Strap up to 20 x 1.5 mm is threaded through this fixed half of a cutter and sheared against it by a hardened blade, a 10 mm rod that turns inside with 9 Nm. Taking the outer face of the tool's wall as datum, the strap lies 1 to 21 mm outside it; inside, a 16 mm bore 21 mm long and open at its inner end holds the piece, and an M5 set screw with a cone point comes up from below at 13 mm depth. A second strap must pass underneath, over a floor 9.8 mm below the blade's axis. It wears and is replaced by the user; 20,000 a year go into new tools.

A tube of 16 mm outside and 10 mm inside leaves 1.8 mm over the floor for the second strap. The slot is 2 mm high and open at the outer end, so strap goes in sideways; it widens by 4 degrees toward one side. Its lower edge, 0.6 mm below the axis, is the one the blade shears against.

The edge takes 9 Nm / 5 mm = 1.8 kN while the slot splits the tube into two prongs. So the slot ends in a 3.4 mm round hole, centred 0.7 mm inside the wall's face. I still estimate peaks near 1000 MPa there, which need a cutting test. On the side where the blade cuts, the slot's floor dips to 0.81 mm below the axis. A hole centred 1 mm above the axis would reach only 0.7 mm below it and leave a sharp corner of 0.1 mm, so the centre lies 0.8 mm above: the hole then reaches 0.9 mm below and takes in the slot's whole end.

The set screw's cone enters a conical seat and fixes depth and angle together, and one screw frees the tube. It is 16MnCr5: turned, drilled and slotted while soft, case hardened for the edge, then ground inside and out.

The model, in CadQuery:

```python
"""Cutter housing.

Z runs outward along the blade's axis and Y points up. The outer face of the tool's wall is at Z = 16.
"""

import cadquery as cq

BLADE_GAP = (-5.4, -10.2)
HOUSING_D, HOUSING_END, HOUSING_BACK, BLADE_D = 16, 38, BLADE_GAP[0], 10
HOUSING_PLAY = 0.03  # a slip fit
ANVIL, MOUTH, MOUTH_FLARE = -0.6, 2, 4  # the slot widens toward +X
RELIEF_D, RELIEF_Y, CUTTER_SLOT_END = 3.4, 0.8, 15.3  # the slot's whole end lies in a round hole, inside the wall
SET_SCREW_AT = 3
SET_SEAT = 2

r = (HOUSING_D - HOUSING_PLAY) / 2
taper, edge = 1, 0.5

housing = (
    cq.Workplane("XZ")
    .polyline([
        (BLADE_D / 2, HOUSING_BACK),
        (r - edge, HOUSING_BACK),
        (r, HOUSING_BACK + edge),
        (r, HOUSING_END - 3.5 * taper),
        (r - taper, HOUSING_END),
        (BLADE_D / 2, HOUSING_END),
    ])
    .close()
    .revolve(360, (0, 0), (0, 1))
)

for angle in (0, MOUTH_FLARE):
    slot = (
        cq.Workplane("XY", origin=(-BLADE_D / 2, ANVIL, CUTTER_SLOT_END))
        .transformed(rotate=(0, 0, angle))
        .rect(2 * HOUSING_D, MOUTH, centered=(True, False))
        .extrude(HOUSING_END)
    )
    housing = housing.cut(slot)

relief = (
    cq.Workplane("YZ", origin=(0, RELIEF_Y, CUTTER_SLOT_END))
    .circle(RELIEF_D / 2)
    .extrude(HOUSING_D, both=True)
)
set_seat = cq.Solid.makeCone(
    SET_SEAT, 0, SET_SEAT, pnt=cq.Vector(0, -HOUSING_D / 2, SET_SCREW_AT), dir=cq.Vector(0, 1, 0)
)

result = housing.cut(relief).cut(cq.Workplane(obj=set_seat))
```
